- Fixed half of a drone arm's folding joint. It holds the arm level and lets it fold 90° down.
- Datum: end face of the body's stub, on the arm's axis, outward positive (mm).
- Stub bore 27. Frame block bore 26 from -128 to -104, with an M4 set screw from above at -116.
- Moving half: its face meets this part at +22, and its flange is cut flat 14 below the axis. Its tongue, with washers, is 6.6 thick, from 0.8 on one side of the axis to 5.8 on the other.
- Hinge pin 5, with an M8 x 1 head, 8 below the axis at +16.
- Five nested disc springs (10 across, 2.75 high when free) and a 1.2 thrust washer with a square tail press the tongue with 1,600 N.
- Clamping collar: M33 x 1.5 from +4.2 to +11.6, sealed by a 31 x 1.5 O-ring.
- Plugs 10.2 x 5.2 pass through.
- Load: 74 N upward at +362.5. Rain.
- 1,800 a year.

The arm's pull has to reach the frame block, not the soft stub, so this is one long piece: a 25.8 mm shank that runs 128 mm inward with a 0.1 mm bond gap in the block. It is turned from 6061 and bored 22 mm. At the block's outer edge 74 N × 466.5 mm gives 43 MPa, so the mild alloy is enough.

A slot 6 mm long in the shank takes the set screw. It keeps the hinge level and still allows the depth to vary.

The 31 mm nose is milled into a fork 7.0 mm wide, which leaves the tongue 0.4 mm. Springs and washer need 3.95 mm when free, so a pocket 4.7 mm deep in the near ear hides them while the tongue goes in. Its flat floor keys the washer's tail.

The cable bore is 12 mm, because the plug measures 11.4 across its corners. It sits 3.8 mm above the axis, away from the pin. A ledge and flats under the ears stop the folded arm.

The model, in build123d:

```python
"""Arm socket."""

from build123d import *

CUT = Mode.SUBTRACT
LEAD_IN = 0.4
GLUE_GAP = 0.2
SOCKET_SHANK, SOCKET_BORE, CABLE_BORE, CABLE_RISE, CABLE_CHAMFER = 128, 22, 12, 3.8, 0.7
THREAD_D = 33
FLANGE_D, SOCKET_FLANGE, RELIEF_W, THREAD_END, NOSE_D, JOINT_FACE = 36, 1.2, 2.5, 10, 31, 22
HINGE_DROP = 8
HINGE_R = 6
TONGUE_W = 5
FRICTION_T = 0.8
THRUST_T = 1.2
FORK_PLAY = 0.4
HINGE_PIN = 5
PIN_HEAD = 8
PIN_HEAD_L = 5.2
PIN_SPOT = 8.5
DISCS, DISC, DISC_CONE, DISC_TRAVEL = 5, (10, 5.2, 0.5), 0.25, 0.19
HINGE_Z, DISC_STACK = JOINT_FACE - HINGE_R, DISCS * DISC[2] + DISC_CONE - DISC_TRAVEL
FORK, PIN_Y = (-FRICTION_T - FORK_PLAY, TONGUE_W + FRICTION_T), -FRICTION_T - THRUST_T - DISC_STACK
POCKET_W, POCKET_DEPTH, POCKET_CORNER = 10.3, 4.7, 1.6
SLIP = 0.1
BLOCK_L = 24
ROOT_KEY = (4, 5)
BLOCK_BORE = 26
KEY_SLOT = 6


def turned(*corners):
    """Revolves an outline of (diameter, z) corners about Z."""
    with BuildPart() as part:
        with BuildSketch(Plane.XZ) as section:
            Polygon(*[(d / 2, z) for d, z in corners], align=None)
        revolve(section.sketch, Axis.Z)
    return part.part


def rod(start, way, d, length):
    """A cylinder from a point along a direction: a cross hole, or a pin."""
    return Solid.make_cylinder(d / 2, length, Plane(origin=start, z_dir=way))


def hinge_corner(r):
    """What is taken off the corner of a hinge's ear or tongue to round it about the pin, which lies along Y at the origin."""
    with BuildPart() as corner:
        with BuildSketch(Plane.XZ):
            Rectangle(2 * r, 2 * r, align=(Align.MIN, Align.MIN))
            Circle(r, mode=CUT)
        extrude(amount=NOSE_D, both=True)
    return corner.part


def drill_point(d):
    return round(0.3 * d, 1)


def cable_mouth():
    """The chamfer that eases the leads into a cable bore whose mouth faces -Z; it runs out toward the tongue."""
    wide = CABLE_BORE + 2 * CABLE_CHAMFER
    return Pos(0.1 - CABLE_CHAMFER - CABLE_RISE, 0) * turned((0, 0), (wide, 0), (wide - 6, 3), (0, 3))


def socket_outline():
    shank, c, relief = BLOCK_BORE - GLUE_GAP, LEAD_IN, SOCKET_FLANGE + RELIEF_W
    outside = [(NOSE_D - 2 * c, JOINT_FACE), (NOSE_D, JOINT_FACE - c), (NOSE_D, THREAD_END), (THREAD_D, THREAD_END - 1), (THREAD_D, relief), (NOSE_D, relief), (NOSE_D, SOCKET_FLANGE),
               (FLANGE_D, SOCKET_FLANGE), (FLANGE_D, 0), (shank, 0), (shank, 1 - SOCKET_SHANK), (shank - 1, -SOCKET_SHANK)]
    inside = [(SOCKET_BORE + 2 * c, -SOCKET_SHANK), (SOCKET_BORE, c - SOCKET_SHANK), (SOCKET_BORE, 0), (0, drill_point(SOCKET_BORE)), (0, JOINT_FACE)]
    return outside, inside


# Along Z from the stub's end, +X down; M33 x 1.5 for the collar, whose relief holds the O-ring
# The shank runs through the stub into the frame block, where a set screw in its slot keeps the hinge level, however long the stub came out
# A pocket in the near ear holds the free disc springs and the thrust washer on the pin's axis, below the flank, while the tongue goes in
outside, inside = socket_outline()
pin, head, c = Vector(HINGE_DROP, 0, HINGE_Z), PIN_Y - PIN_HEAD_L, LEAD_IN
with BuildPart() as socket:
    add(turned(*outside, *inside))
    add(rod((-CABLE_RISE, 0, 0), (0, 0, 1), CABLE_BORE, JOINT_FACE), mode=CUT)
    with Locations(Location((0, 0, JOINT_FACE), (180, 0, 0))):
        add(cable_mouth(), mode=CUT)
    with BuildSketch(Plane.XY.offset(THREAD_END)):
        with Locations((-CABLE_RISE, FORK[0])):
            Rectangle(NOSE_D, FORK[1] - FORK[0], align=(Align.MIN, Align.MIN))
        # The ledge and the flats under the ears are the folded arm's stop
        with Locations((HINGE_DROP + HINGE_R, 0)):
            Rectangle(NOSE_D, NOSE_D, align=(Align.MIN, Align.CENTER))
    extrude(amount=JOINT_FACE, mode=CUT)
    with BuildSketch(Plane.XY.offset(HINGE_Z - POCKET_W / 2)):
        with Locations((HINGE_DROP, FORK[0])):
            RectangleRounded(POCKET_W, 2 * POCKET_DEPTH, POCKET_CORNER)
    extrude(amount=JOINT_FACE, mode=CUT)
    with BuildSketch(Plane.YZ.offset(-CABLE_RISE)):
        Polygon((FORK[0], JOINT_FACE - c), (FORK[1], JOINT_FACE - c), (FORK[1] + c, JOINT_FACE), (FORK[0] - c, JOINT_FACE), align=None)
    extrude(amount=NOSE_D, mode=CUT)
    with Locations(pin):
        add(hinge_corner(HINGE_R), mode=CUT)
    add(rod(pin, (0, 1, 0), HINGE_PIN, NOSE_D), mode=CUT)
    add(rod(pin, (0, -1, 0), PIN_HEAD, NOSE_D), mode=CUT)
    add(rod(pin + (0, head, 0), (0, -1, 0), PIN_SPOT, NOSE_D), mode=CUT)
    with BuildSketch(Plane.YZ):
        with Locations((0, BLOCK_L / 2 - SOCKET_SHANK)):
            SlotOverall(KEY_SLOT, ROOT_KEY[0] + SLIP, rotation=90)
    extrude(amount=-NOSE_D, mode=CUT)

result = socket.part
```
